Each arm of a drone ends in a 20 mm square tube with one motor above it and one below. Two of these parts close on the tube from opposite faces, and each holds one motor.

Datum: rotor axis at mid-height of the tube, x outward along the arm, z toward the motor.

- The tube ends at x = -23. M3 inserts in it lie at x = -39 and -28.
- Motor: base 36 mm across, four M3 threads 6 mm deep on a 25 mm circle, on and across the arm's line. It is screwed on from the tube's side with countersunk M3 x 8.
- The motor's plug, 5.2 x 11.4 mm, must pass through beside the base at x = -20.
- Thrust is 16 N a motor, both upward. Torque peaks at 0.55 N m.
- 960 are needed a year, for outdoor use.

The motor hangs beyond the end of the tube, so this is a short bracket that also has to grip. It is milled from 6061-T6, from the inside first, then turned over and faced.

The seat is a 3 mm disc, 36 mm across like the motor's base, which leaves 5 mm of each screw in the motor. It runs back into a 23 mm wide saddle on the tube. Over the tube the saddle thins to 1.5 mm, where the two clamp screws sit. Cheeks 1.3 mm thick reach down the tube's sides and stiffen the overhang. They stop 0.3 mm short of mid-height, so opposite cheeks never meet and the screws really clamp.

Two 4 mm pillars beyond the tube do meet their opposites and prop the seats apart. A 6 x 12.4 mm slot passes the plug. The plug goes through before the motor is set down, as the base then covers 1 mm of the slot and leaves only 5 mm open. Beside it, 10.6 mm of plate remains: even with both thrusts on one seat, 32.5 x 21 / 15.9 = 43 MPa.

The part in CadQuery (millimetres):

```python
"""Motor mount. Half a clamp on the arm's tip, with a seat for one motor. The origin is on the rotor's axis, in the middle of the tube."""

import cadquery as cq

REACH = 220  # pivot to rotor
ARM = 20
M3_CLEAR = 3.4
M3_SINK = 6.8
ARM_TIP = REACH - 23
TIP_SCREWS = (-39, -28)  # from the rotor
SLEEVE_X, SLEEVE_STEP, CHEEK_X, CHEEK_T, CHEEK_PLAY, CHEEK_RELIEF = -45, -24, -7, 1.5, 0.2, 0.3
SEAT_D, SEAT_LOW, SEAT_TOP, SEAT_BORE = 36, 10.5, 13.5, 14
PHASE_SLOT = (6, 12.4, 2)
PHASE_X = -20
PILLAR_D, PILLAR_AT = 4, (13, 8)
MOTOR_PCD = 25

UP = (True, True, False)
SIDES = (-1, 1)  # the two sides of the arm, along y

half, tube_end = ARM / 2 + CHEEK_T, ARM_TIP - REACH

seat = (
    cq.Workplane("XY", origin=(0, 0, SEAT_LOW))
    .circle(SEAT_D / 2)
    .extrude(SEAT_TOP - SEAT_LOW)
    .union(
        cq.Workplane("XY", origin=(SLEEVE_X / 2, 0, SEAT_LOW))
        .box(-SLEEVE_X, 2 * half, SEAT_TOP - SEAT_LOW, centered=UP)
    )
    .edges("|Z")
    .filter(lambda e: SLEEVE_STEP < e.Center().x < 0)
    .fillet(6)
)
sleeve = cq.Workplane("XY", origin=((SLEEVE_X + tube_end) / 2, 0, ARM / 2)).box(
    tube_end - SLEEVE_X, 2 * half, SEAT_LOW - ARM / 2, centered=UP
)
cheeks = (
    cq.Workplane("XY")
    .pushPoints([((SLEEVE_X + CHEEK_X) / 2, side * (half - (CHEEK_T - CHEEK_PLAY) / 2)) for side in SIDES])
    .rect(CHEEK_X - SLEEVE_X, CHEEK_T - CHEEK_PLAY)
    .extrude(SEAT_LOW)
)
pillars = (
    cq.Workplane("XY")
    .pushPoints([(PILLAR_AT[0], side * PILLAR_AT[1]) for side in SIDES])
    .circle(PILLAR_D / 2)
    .extrude(SEAT_LOW)
)
mount = seat.union(sleeve).union(cheeks).union(pillars)

# the cheeks never meet, so the screws clamp the tube
relief = cq.Workplane("XY", origin=((SLEEVE_X + CHEEK_X) / 2, 0, 0)).box(
    CHEEK_X - SLEEVE_X, SEAT_D, CHEEK_RELIEF, centered=UP
)
step = cq.Workplane("XY", origin=(SLEEVE_X, 0, half)).box(
    2 * (SLEEVE_STEP - SLEEVE_X), SEAT_D, SEAT_TOP, centered=UP
)
phase_slot = (
    cq.Workplane("XY", origin=(PHASE_X, 0, 0))
    .box(PHASE_SLOT[0], PHASE_SLOT[1], SEAT_TOP, centered=UP)
    .edges("|Z")
    .fillet(PHASE_SLOT[2])
)
mount = mount.cut(relief).cut(step).cut(phase_slot)

top = cq.Workplane("XY", origin=(0, 0, SEAT_TOP))
underside = cq.Workplane(cq.Plane(origin=(0, 0, SEAT_LOW), xDir=(1, 0, 0), normal=(0, 0, -1)))
mount = (
    mount.copyWorkplane(top)
    .pushPoints([(0, 0)])
    .hole(SEAT_BORE)
    .copyWorkplane(top)
    .pushPoints([(x, 0) for x in TIP_SCREWS])
    .hole(M3_CLEAR)
    .copyWorkplane(underside)
    .polarArray(MOTOR_PCD / 2, 0, 360, 4)
    .cskHole(M3_CLEAR, M3_SINK, 90)
)

result = mount
```
